- Closes the underside of a drone's motor pod and houses a radio antenna.
- Datum: the motor's axis, at the pod's lower rim, which is 49 mm across.
- Two M2.5 threaded standoffs end 11.6 mm below the rim, 17 mm to each side of the arm's line. The cover rests on them.
- A position lamp shines down 1.5 mm inboard of the axis, through a lens with a 6 mm stem and a 10 mm flange.
- The antenna is a board 20 x 70 x 1 mm. It hangs below the pod, clear of metal, and its lead comes from inside.
- Sun, rain and condensation, -20 to +55 °C; knocks in handling.
- 1,200 a year.

Radio must pass, so the cover is plastic; ASA stands sunlight. With 1,200 a year and a deep hollow, injection moulding suits, with an even 1.4 mm wall.

The antenna goes into a hollow fin 78 mm long, which stands upright. Inside, its tip is still about 22 mm wide, enough for the 20 mm board. Outside, the fin tapers from 28 x 11.5 mm to 25 x 8.5 mm, about 1° a side, so it can be drawn from the mould along its length.

The bowl leaves the mould the same way. It narrows from 49 to 42 mm over 13 mm of height, which gives it 15° of draft all round.

The floor's inside meets the standoffs at 11.6 mm. It has two 3.4 mm screw holes and a 6.7 mm hole for the lens. A 2 mm drain at the fin's tip lets condensation out. In the middle of the fin the 1 mm antenna board would stand across it, so the drain lies 1.6 mm outboard, just clear of the board. The tip is level inside, and water on the board's inboard side comes round its edges.

The fin stands upright for the lamp's sake. If it leaned 12° inboard, its inboard face would pass beneath the whole 6 mm lens between about 29 and 60 mm below the floor, and the lamp couldn't be seen from straight below. Upright, its face stays over 5 mm outboard of the lens.

CAD program (CadQuery, mm):

```python
"""Pod cover. The origin is where the fin's axis leaves the floor's underside, with z up along the fin and x outboard.
POD_BOTTOM and COVER_BOTTOM are heights from the arm's axis, 13 mm above the pod's lower rim."""

import cadquery as cq

CLEAR = {2.5: 2.9, 3: 3.4, 4: 4.5}
POD_BOTTOM = -13
POD_D = 49
ESC_SCREW_Y = 17
ESC_LAMP_X = -1.5
COVER_BOTTOM, COVER_FLOOR_D, COVER_T, COVER_R = -26, 42, 1.4, 2.2
FIN_X, FIN_L = 13, 78  # where its axis leaves the cover's floor; upright, it keeps clear of the lamp's light
FIN_ROOT, FIN_TIP, FIN_BLEND = (11.5, 28), (8.5, 25), 0.8
DRAIN_D, DRAIN_X, DRAIN_Y = 2, 1.6, 7  # beside the antenna board
LENS_D = 6

ESC_HOLES = [(0, ESC_SCREW_Y), (0, -ESC_SCREW_Y)]


def cover_form(inset):
    """The pod cover as a solid: a cone with the antenna fin on its outer side."""
    height, rise = POD_BOTTOM - COVER_BOTTOM, 8
    flare = (POD_D - COVER_FLOOR_D) / 2 / height
    cone = cq.Solid.makeCone(
        COVER_FLOOR_D / 2 - inset + inset * flare,
        POD_D / 2 - inset + inset * flare,
        height,
        pnt=cq.Vector(-FIN_X, 0, inset),
    )
    pod = cq.Workplane(obj=cone).faces("<Z").edges().fillet(COVER_R - inset)

    def fin_size(z):
        thick, wide = (root + (root - tip) * z / FIN_L - 2 * inset for root, tip in zip(FIN_ROOT, FIN_TIP))
        return wide, thick

    bottom = inset - FIN_L
    fin = (
        cq.Workplane("XY", origin=(0, 0, bottom))
        .slot2D(*fin_size(bottom), 90)
        .workplane(offset=rise - bottom)
        .slot2D(*fin_size(rise), 90)
        .loft(ruled=True)
    )

    # the edges where the fin meets the floor and its rounded rim
    x, y = FIN_ROOT[0] / 2 + 0.2, FIN_ROOT[1] / 2 + 0.2
    joint = cq.selectors.BoxSelector((-x, -y, inset - 0.2), (x, y, inset + COVER_R), boundingbox=True)
    return (
        pod.union(fin)
        .edges(joint)
        .fillet(FIN_BLEND + inset)
        .faces("<Z")
        .edges()
        .fillet(COVER_R - inset)
    )


def cover_pins():
    """Cored holes: two for the screws, one for the lamp lens, and the drain."""
    floor = (
        cq.Workplane("XY", origin=(-FIN_X, 0, COVER_T / 2 - 3))
        .pushPoints(ESC_HOLES)
        .circle(CLEAR[3] / 2)
        .moveTo(ESC_LAMP_X, 0)
        .circle((LENS_D + 0.7) / 2)
        .extrude(6)
    )
    drain = cq.Workplane("XY", origin=(DRAIN_X, DRAIN_Y, -FIN_L - 3)).circle(DRAIN_D / 2).extrude(6)
    return floor.union(drain)


result = cover_form(0).cut(cover_form(COVER_T)).cut(cover_pins())
```
